We need a lid for the open end of the drum that holds a robot's elbow drive. Behind it are the motor's driver board and a plug, so it comes off for service.

- Drum end: flat rim, 92 mm outside and 80.6 mm inside. A lug on the drum, 157° round from the plug's notch, stands 2.5 mm further out.
- Threads in the rim: six M2.5 on an 86 mm circle, at 30° and every 60° from there.
- At 0° the rim has a notch 18 mm wide for the plug, to be covered as well.
- The drive's back lies 1.55 mm below the rim, and three screw heads on it, 37.5 mm from the middle, only 0.15 mm below. Neither may be touched, even if the robot leans on the lid with 200 N.
- It is the outer face of the elbow's drum and rubs past boxes and door frames.
- Two per robot, 80 a year.

A plain disc answers all of it: 92 mm across to match the drum's round part, so that only the lug stands out past it, and 2.5 mm thick, turned from 7075-T6 bar and drilled in a jig. Its underside stays flat, because the drive's screw heads end just below the rim.

With 200 N on its middle, the disc bends by less than 0.2 mm even if the rim only supports it and does not clamp it. Over the screw heads, close to the rim, it bends by only about 0.03 mm. So it needs no ribs. A printed disc of the same thickness would be many times softer.

Six button-head screws hold it; their low heads stand on the face, so the disc keeps its full thickness under them. The outer edge has a 0.6 mm chamfer, which slides past a door frame instead of catching. The disc covers the plug's notch without any shape of its own, so it fits in any of six positions and on either arm.

CAD program (CadQuery, mm):

```python
"""Elbow cap."""

import cadquery as cq

CLEAR = 2.9  # clearance hole for an M2.5 screw

ELBOW_R = 46
CAP_T = 2.5

cap = (
    cq.Workplane("XY")
    .circle(ELBOW_R)
    .extrude(CAP_T)
    .faces(">Z")
    .edges()
    .chamfer(0.6)
)

# Places on a bolt circle, symmetric about both axes.
cap = (
    cap.faces(">Z")
    .workplane(origin=(0, 0, CAP_T))
    .polarArray(86 / 2, 30, 360, 6)
    .hole(CLEAR)
)

result = cap
```
